The side door of a drone's cargo pod is a flat polycarbonate plate, 264.8 x 90.8 x 1.5 mm, which twists when it is pulled open by a notch in its rear edge. Stiffen it from inside, and give its catch something to rest on. From the plate's lower rear corner: two frames that the door shuts against have their near faces 2.4 and 262.4 mm forward; hinge rivets show inside, 6 mm up; the notch is 7.4 mm deep, from 34.9 to 43.9 up. The catch, 11 mm wide and 3.5 thick, turns outside the door about a pivot 7.6 mm behind the corner and 39.4 up, and points forward when shut, reaching 28 mm from the pivot. Cargo may come within 12 mm of the plate's inner face. Sixty a year.

A flat plate twists easily, and a closed box doesn't. The liner is a shallow tray, 236 x 65 mm and 8 deep, whose open side is glued to the door, so the two make a box.

- **Walls:** 1.2 mm round the sides and about 1 mm on the back, which keeps it light. It leaves 4 mm before the cargo's limit.
- **Flange:** 2 mm thick, standing out 4 mm above, below and in front for glue, and 10 mm at the rear. It clears the hinge rivets, the notch and both frames.
- **Peg:** 4 mm across, on the wide rear flange, 13.4 mm forward and 31.9 up. It passes through the door and stands 4 mm out of it, just more than the catch's thickness. The shut catch lies on it, level, and can't swing past.

Printing in PA12 powder makes tray and peg in one piece, so the peg can't pull out of the thin door.

CAD program (CadQuery, mm):

```python
"""Door liner. Closes the door into a box that doesn't twist.

X points forward, Y up and Z out through the door, from the plate's inner face. The plate's lower rear corner is at X 531.6, Y 44.6.
"""

import cadquery as cq

LEAD_IN = 0.5
PRINT_WALL = 1.2
POD_WALL = 1.5
CATCH_Z = 84
CATCH_WIDE = 11
CATCH_THICK = 3.5
KEEPER_X, KEEPER_D = 545, 4  # the peg on which the shut catch rests
LINER_X, LINER_Z, LINER_DEEP, LINER_FLANGE = (550, 786), (62, 127), 8, 4


def block(x0, x1, y0, y1, top, deep, radius):
    return (
        cq.Workplane("XY", origin=(x0, y0, top - deep))
        .box(x1 - x0, y1 - y0, deep, centered=False)
        .edges("|Z")
        .fillet(radius)
    )


KEEPER = (KEEPER_X, CATCH_Z - (CATCH_WIDE + KEEPER_D) / 2)

(x0, x1), (z0, z1) = LINER_X, LINER_Z
flange = block(KEEPER_X - 5, x1 + LINER_FLANGE, z0 - LINER_FLANGE, z1 + LINER_FLANGE, -0.1, 2, 5)
tray = block(x0, x1, z0, z1, -0.1, LINER_DEEP, 4)
hollow = block(
    x0 + PRINT_WALL, x1 - PRINT_WALL, z0 + PRINT_WALL, z1 - PRINT_WALL, 0, LINER_DEEP - 1, 4 - PRINT_WALL
)
keeper = (
    cq.Workplane("XY", origin=(*KEEPER, -1))
    .circle(KEEPER_D / 2)
    .extrude(1 + POD_WALL + CATCH_THICK + 0.5)
    .faces(">Z")
    .edges()
    .chamfer(LEAD_IN)
)

result = flange.union(tray).cut(hollow).union(keeper)
```
